- Two arms that carry the bristles of a corner brush on a floor robot.
- Datum: the brush's axis at floor level.
- Hub: nylon, 25 mm across, from 7 to 15.4 mm up. Its rim has a recess from a radius of 9 mm outward, open below and up to 12 mm, over 126 degrees.
- Bristles: two nylon tufts, 76 degrees apart. Each starts 33 mm from the axis, 6.3 mm up, with a root 3.2 mm wide and 1.8 mm thick, and sweeps to a radius of 76 mm.
- The robot's belly is 10 mm above the floor. Round the hub it has a hollow 16 mm high, which narrows outward.
- Drive: 200 rpm, 0.04 N m, and 0.15 N m when stalled.
- The arms hit chair legs and cables all day and must not scratch them.
- 300,000 sets a year.

Chair legs and cables decide the material. A stalled arm pulls with 0.15 / 0.038 = 4 N at its end, and a soft elastomer bends away at that instead of breaking or scratching. It is moulded over the hub and both tufts in one shot, so nothing has to be glued. The recess is open below and outward and the sleeves are straight, so the bond alone has to hold: the elastomer must be a TPE grade made to bond to nylon, since common grades don't stick to it.

A band 2.8 mm high lies in the hub's recess and joins both arms, so a pull on one is shared along the rim.

Each arm leaves the hub between 9.2 and 12 mm up, where the hollow gives room. It then droops to between 4.3 and 8.3 mm at its end, so it passes under the belly and stays off the floor. Seen from below it is swept.

The last 5 mm, up to a radius of 38 mm, form a sleeve round the tuft's root. At its end it is 5.7 mm wide, with about 1.2 mm of wall at each side and 1.1 mm above and below.

CAD program (FreeCAD, mm):

```python
"""Side brush arms. Two swept arms that droop toward the floor; each ends in a sleeve over its tuft."""

import FreeCAD as App
import Part
from FreeCAD import Vector
from math import cos, radians, sin, tan


def polar(r, angle):
    """The point at this radius and angle from straight ahead, positive toward the left."""
    return Vector(r * sin(radians(angle)), -r * cos(radians(angle)), 0)


BRUSH_HUB_R = 12.5
BRUSH_ARMS = (-158, -82)  # from +x
SLEEVE_R, BRUSH_R = 38, 76
TUFT = ((33, 6.3, 3.2, 1.8), (39, 6.3, 3.2, 1.8), (50, 3, 5, 1.6), (62, 1.2, 8, 1.2), (BRUSH_R, 0.5, 12, 1))  # radius, height, width, thickness


def polygon(*corners):
    """A corner is (x, y), or (x, y, radius)."""
    points = [Vector(corner[0], corner[1], 0) for corner in corners]
    edges = []
    ends = []
    for i, corner in enumerate(corners):
        p = points[i]
        if len(corner) == 2:
            ends.append((p, p, None))
            continue
        radius = corner[2]
        u = (points[i - 1] - p).normalize()
        v = (points[(i + 1) % len(points)] - p).normalize()
        half = u.getAngle(v) / 2
        reach = radius / tan(half)
        start, end = p + u * reach, p + v * reach
        middle = p + (u + v).normalize() * (radius / sin(half) - radius)
        ends.append((start, end, Part.Arc(start, middle, end).toShape()))
    for i, (start, end, arc) in enumerate(ends):
        if arc:
            edges.append(arc)
        edges.append(Part.LineSegment(end, ends[(i + 1) % len(ends)][0]).toShape())
    return Part.Face(Part.Wire(edges))


def sector(r0, r1, first, last):
    middle = (first + last) / 2
    return Part.Face(Part.Wire([
        Part.Arc(polar(r0, first), polar(r0, middle), polar(r0, last)).toShape(),
        Part.LineSegment(polar(r0, last), polar(r1, last)).toShape(),
        Part.Arc(polar(r1, last), polar(r1, middle), polar(r1, first)).toShape(),
        Part.LineSegment(polar(r1, first), polar(r0, first)).toShape(),
    ]))


def rise(face, z0, z1):
    """Extrudes the face from z0 to z1."""
    return face.translated(Vector(0, 0, z0)).extrude(Vector(0, 0, z1 - z0))


def arm_roots():
    """The band that joins both arms, let into the hub's rim."""
    first, last = (angle + 90 for angle in BRUSH_ARMS)
    return sector(BRUSH_HUB_R - 3.5, BRUSH_HUB_R + 0.6, first - 2, last + 48)


root_r, root_z, *root = TUFT[0]
side = rise(polygon((5, 9.2), (16, 9.2, 20), (SLEEVE_R - 8, 4.7, 10), (SLEEVE_R, 4.3), (SLEEVE_R, 8.3), (SLEEVE_R - 8, 8.5, 10), (16, 12, 20), (5, 12)), -12, 12)
side = side.rotated(Vector(0, 0, 0), Vector(1, 0, 0), 90)
plan = rise(polygon((8, 5), (19, -1.2, 20), (SLEEVE_R - 8, -2.8), (SLEEVE_R + 1, -2.9), (SLEEVE_R + 1, 2.9), (SLEEVE_R - 8, 2.2), (20, 3.2, 16), (9, 9)), 0, 13)
arm = side.common(plan)
arm = arm.cut(Part.makeBox(SLEEVE_R + 1 - root_r, root[0], root[1], Vector(root_r, -root[0] / 2, root_z - root[1] / 2)))

first_arm, second_arm = (arm.rotated(Vector(0, 0, 0), Vector(0, 0, 1), angle) for angle in BRUSH_ARMS)
arms = first_arm.fuse(second_arm)
arms = arms.cut(Part.makeCylinder(BRUSH_HUB_R + 0.2, 13))
arms = arms.fuse(rise(arm_roots(), 9.2, 12)).removeSplitter()

result = arms
Part.show(result)
```
